An exhibit figure's forearm hangs between two side members. One is driven by the elbow servo; this is the other, which only pivots.

Sizes run down the forearm from the elbow axis. The inner face lies 26 mm from the forearm's middle.
- Pivot: flanged ball bearing, 16 mm outside and 5 mm wide, with an 18 × 1.1 mm flange on the outer side.
- Wrist housing: its flat side meets the inner face from 84 to 118 mm, with M4 threads at 94 and 111 mm.
- Padding lies on the outer face from 52 to 82 mm, 31 mm from the middle.
- The sleeve's inside is about 47 mm from the middle.
- Load: at worst the servo's whole 5 N m peak, in the plane of the part.
- Elbow travel 5 to 100°; indoors; 48 a year.

With the inner face at 26 mm and the padding at 31 mm, the thickness is settled at 5 mm. That also holds the 3.9 mm of bearing behind the flange. Flat 6061-T6 plate, laser-cut and tumbled, needs no other forming.

The bearing's seat is the one accurate feature, so it is reamed to 15.99 mm after cutting, with a lead-in on the outer side where the bearing enters. A 30 mm round head leaves 7 mm of metal about it.

From there the plate tapers to 18 mm at the wrist housing and carries two 4.5 mm clearance holes. A slot of 56 × 9 mm down the middle saves 6.6 g of moving mass.

Strength is ample. Even with the full 5 N m at a screw hole, where the section modulus is 266 mm³, the stress is 19 MPa.

The model, in FreeCAD:

```python
"""Idler plate. The elbow axis is the z axis, the forearm runs toward -y, and the inner face lies on z = 0."""

import math
import FreeCAD as App
import Part
from FreeCAD import Vector

CHEEK = 5
SEAT_688 = 15.99
LEAD_IN = 0.5
WRIST_AT = 84
WRIST_LONG = 34
WRIST_SCREWS = (10, 27)
END_R = 15
HALF_WIDE = 9
SLOT_Y, SLOT_LONG, SLOT_WIDE = -50, 56, 9

# the tapered sides leave the round end a little below its middle
angle = 2 * math.atan((END_R - HALF_WIDE) / WRIST_AT)
x, y = END_R * math.cos(angle), -END_R * math.sin(angle)
end = Part.Arc(Vector(x, y, 0), Vector(0, END_R, 0), Vector(-x, y, 0)).toShape()
sides = Part.makePolygon([
    Vector(-x, y, 0),
    Vector(-HALF_WIDE, -WRIST_AT, 0),
    Vector(-HALF_WIDE, -WRIST_AT - WRIST_LONG, 0),
    Vector(HALF_WIDE, -WRIST_AT - WRIST_LONG, 0),
    Vector(HALF_WIDE, -WRIST_AT, 0),
    Vector(x, y, 0),
])
plate = Part.Face(Part.Wire([end, sides])).extrude(Vector(0, 0, CHEEK))

for s in WRIST_SCREWS:
    plate = plate.cut(Part.makeCylinder(4.5 / 2, CHEEK, Vector(0, -WRIST_AT - s, 0)))

r = SLOT_WIDE / 2
top, bottom = SLOT_Y + SLOT_LONG / 2 - r, SLOT_Y - SLOT_LONG / 2 + r
slot = Part.Wire([
    Part.Arc(Vector(r, top, 0), Vector(0, top + r, 0), Vector(-r, top, 0)).toShape(),
    Part.LineSegment(Vector(-r, top, 0), Vector(-r, bottom, 0)).toShape(),
    Part.Arc(Vector(-r, bottom, 0), Vector(0, bottom - r, 0), Vector(r, bottom, 0)).toShape(),
    Part.LineSegment(Vector(r, bottom, 0), Vector(r, top, 0)).toShape(),
])
plate = plate.cut(Part.Face(slot).extrude(Vector(0, 0, CHEEK)))

# bearing seat with its lead-in
plate = plate.cut(Part.makeCylinder(SEAT_688 / 2, CHEEK))
plate = plate.cut(Part.makeCone(SEAT_688 / 2, SEAT_688 / 2 + LEAD_IN, LEAD_IN, Vector(0, 0, CHEEK - LEAD_IN)))

result = plate
Part.show(result)
```
